- Needed: 40 a year of the member that closes the rear end of a welded machine bed at table height.
- Datum: bed centre line, bed rear face, floor. Top at 735. It stands on two legs that end at 615 and are centred at x = ±785.
- The side members butt against its front, 80 ahead of the rear face. Rail seats cover its ends at x = ±825.
- It holds the edge of a 2 mm deck sheet with M5 screws at x = -650, 0 and 650, 67 ahead of the rear face.
- On its rear face, 675 above the floor: an air preparation unit of 0.9 kg on M5 screws at x = 515 and 605, and an M5 earth point at x = 680.
- A sideways thrust on the bed bends each end with 240 N m.

The neighbours leave a space 80 deep, 120 high and 1,650 long. A rectangular S235 tube of 80 x 120 with 6 mm walls fills it and needs only two saw cuts. The rail seats close its open ends.

Strength is no problem: 240 N m on a section modulus of 69,500 mm³ is 3.5 MPa. The wall is chosen for its threads. Six millimetres holds more than a diameter of M5, so deck, air unit and earth screw go straight into the tube.

The deck holes lie 13 mm behind the tube's front face. That puts them on the flat beyond the 9 mm corner radius, and clear of the front wall inside.

The six holes are tapped after welding and masked for painting. The earth screw then finds bare thread.

CAD program (FreeCAD, mm):

```python
"""Rear beam. Origin: the tube's middle, on the bed's centre line, 40 ahead of its rear face and 675 above the floor; +y points to the rear.

END_Y and DECK_Y count from the bed's front face.
"""

import FreeCAD as App
import Part
from FreeCAD import Vector

NY = Vector(0, -1, 0)
NZ = Vector(0, 0, -1)
SIDES = (-1, 1)  # front and rear edge of a deck sheet
BED_W = 1650
BED_L = 3800
BED_TUBE = (80, 120, 6, 9)
MID = BED_L / 2
END_Y = (BED_TUBE[0] / 2, BED_L - BED_TUBE[0] / 2)
DECK_L = 1230
DECK_Y = [MID + k * DECK_L for k in (-1, 0, 1)]
DECK_HOLES = [(x, s * (DECK_L / 2 - 12)) for x in (-650, 0, 650) for s in SIDES]
AIR_UNIT_X = 560
AIR_HOLES = (-45, 45)
EARTH_X = 680


def pegs(points, way, d, length):
    """A cylinder from each point along way."""
    return [Part.makeCylinder(d / 2, length, Vector(*p), way) for p in points]


def holes(shape, points, way, d, depth):
    return shape.cut(pegs(points, way, d, depth))


def rounded_bar(w, h, r, length):
    """A solid bar along x, centred on the origin, with its long edges rounded."""
    bar = Part.makeBox(length, w, h, Vector(-length / 2, -w / 2, -h / 2))
    return bar.makeFillet(r, [e for e in bar.Edges if e.BoundBox.XLength > length / 2])


def tube(section, length):
    """A hollow section along x, centred on the origin."""
    w, h, wall, r = section
    outer = rounded_bar(w, h, r, length)
    inner = rounded_bar(w - 2 * wall, h - 2 * wall, r - wall, length)
    return outer.cut(inner)


def cross_tube(y, length):
    """A tube across the bed at y, tapped for the deck screws over it."""
    beam = tube(BED_TUBE, length)
    screws = [(u, c + v - y, BED_TUBE[1] / 2) for c in DECK_Y for u, v in DECK_HOLES if abs(c + v - y) < BED_TUBE[0] / 2]
    if screws:
        beam = holes(beam, screws, NZ, 5, BED_TUBE[2])
    return beam


p = cross_tube(END_Y[1], BED_W)
p = holes(p, [(x, BED_TUBE[0] / 2, 0) for x in [AIR_UNIT_X + u for u in AIR_HOLES] + [EARTH_X]], NY, 5, BED_TUBE[2])

result = p
Part.show(result)
```
